This part closes the front of a desktop engraving mill's base and supports the free end of the table's lead screw. Measured from the middle of the base and the top of its feet, two frame members end against it at ±90 mm, each 20 mm wide and reaching from 10 to 50 mm up, with M5 threads at 20 and 40 mm; their spacing is set elsewhere, so they need about 0.2 mm of sideways freedom. A 625 bearing (5 × 16 × 5 mm), loaded only radially, sits in the middle at 22 mm, and the screw's 5 mm end passes through to a knob that turns 11.5 mm beyond the members' ends. Two rubber feet, 20 mm across with an M4 screw each, stand under it at ±80 mm. The table may run into its inner face with 175 N, and chips fall on it. We need 600 a year.

Everything here is a hole in the right place on a flat face, so I mill it from 6061 plate and anodise it. A thickness of 10 mm fits behind the knob with 1.5 mm to spare, and an M4 thread in the middle of the lower edge keeps 3 mm of metal on each side for the feet.

The bearing seat is 15.99 mm for a press fit and 5 mm deep from the inner face. Behind it a 13 mm bore leaves a shoulder for the outer ring and clears the inner one. The seat is bored in the same set-up as the outline.

The four M5 holes are 5.5 mm, which gives the members 0.25 mm each way to find their own spacing. Counterbores 3 mm deep sink the 2.75 mm button heads and leave 7 mm under them. At 200 × 50 mm the plate covers both members' ends and reaches down to the feet.

The model, in FreeCAD:

```python
"""Front plate.

The origin is the middle of the inner face, 25 mm above the top of the feet; x runs across, y up and z outward.
The heights from BASE_TOP to Y_SCREW_Z count from the floor, 9 mm below the top of the feet.
"""

import FreeCAD as App
import Part
from FreeCAD import Vector

CLEAR = {3: 3.4, 4: 4.5, 5: 5.5}
COUNTERBORE = {3: 6, 4: 8, 5: 10.5}
PITCH = {3: 0.5, 4: 0.7, 5: 0.8}
SEAT_DEPTH = {3: 4, 4: 4.5, 5: 3}  # counterbores
PLATE = 10
EDGE = 0.4  # chamfer round each face
LEAD_IN = 0.5  # chamfer on the bearing seat
CELL = 20
BASE_W = 200
END_H = 50
END_R = 1
FOOT_H = 9
FOOT_X = 80
FOOT_THREAD = 10
BASE_TOP = FOOT_H + END_H
END_Z = FOOT_H + END_H / 2
MEMBER_X, MEMBER_Z = (BASE_W - CELL) / 2, BASE_TOP - CELL
MEMBER_SLOTS = (MEMBER_Z - CELL / 2, MEMBER_Z + CELL / 2)
Y_SCREW_Z = 31
BEARING_W = 5
BEARING_SEAT, BEARING_RELIEF = 15.99, 13  # N7
DOWN = Vector(0, 0, -1)
SIDES = (-1, 1)


def facing(origin, z_dir):
    """A place whose z axis points along z_dir."""
    return App.Placement(Vector(*origin), App.Rotation(Vector(0, 0, 1), Vector(*z_dir)))


END_HOLES = [(s * MEMBER_X, z - END_Z) for s in SIDES for z in MEMBER_SLOTS]
END_AXIS = (0, Y_SCREW_Z - END_Z)


def plate(width, height, corner_r, thickness=PLATE):
    """A plate from z = 0 up, chamfered round both faces."""
    p = Part.makeBox(width, height, thickness, Vector(-width / 2, -height / 2, 0))
    corners = [e for e in p.Edges if abs(e.CenterOfMass.z - thickness / 2) < 1e-3]
    p = p.makeFillet(corner_r, corners)
    rims = [e for e in p.Edges if abs(e.CenterOfMass.z - thickness / 2) > 1e-3]
    return p.makeChamfer(EDGE, rims)


def bore(d, depth, lead_in=LEAD_IN):
    """The room of a bore with a chamfered mouth, from z = 0 down."""
    hole = Part.makeCylinder(d / 2, depth, Vector(), DOWN)
    mouth = Part.makeCone(d / 2 + lead_in, d / 2, lead_in, Vector(), DOWN)
    return hole.fuse(mouth).removeSplitter()


def sunk_hole(size, depth=PLATE):
    """The room of a counterbored screw hole, from z = 0 down."""
    hole = Part.makeCylinder(CLEAR[size] / 2, depth, Vector(), DOWN)
    seat = Part.makeCylinder(COUNTERBORE[size] / 2, SEAT_DEPTH[size], Vector(), DOWN)
    return hole.fuse(seat).removeSplitter()


def tap_drill_depth(size, thread):
    return thread + 3 * PITCH[size]


def tapped_hole(size, thread):
    """The room of a blind tapped hole and of its drill, from z = 0 down."""
    core = (size - PITCH[size]) / 2
    hole = Part.makeCylinder(size / 2, thread, Vector(), DOWN)
    drill = Part.makeCylinder(core, tap_drill_depth(size, thread), Vector(), DOWN)
    return hole.fuse(drill).removeSplitter()


def places(points, z, way=1):
    """Places on a face at height z that looks up (1) or down (-1)."""
    return [facing((x, y, z), (0, 0, way)) for x, y in points]


def cut_at(shape, room, locations):
    """The shape with the room taken out at each place."""
    return shape.cut([room.transformed(place.toMatrix()) for place in locations])


def bearing_seat():
    """The room of a 625 bearing's seat through a plate, from z = 0 down."""
    relief = Part.makeCylinder(BEARING_RELIEF / 2, PLATE, Vector(), DOWN)
    return bore(BEARING_SEAT, BEARING_W).fuse(relief).removeSplitter()


def end_plate(width=BASE_W):
    """The plate without its bearing seat; z = 0 is the inner face."""
    p = plate(width, END_H, END_R)
    p = cut_at(p, sunk_hole(5), places(END_HOLES, PLATE))
    feet = [facing((s * FOOT_X, -END_H / 2, PLATE / 2), (0, -1, 0)) for s in SIDES]
    return cut_at(p, tapped_hole(4, FOOT_THREAD), feet)  # for the feet


result = cut_at(end_plate(), bearing_seat(), places([END_AXIS], 0, -1)).removeSplitter()
Part.show(result)
```
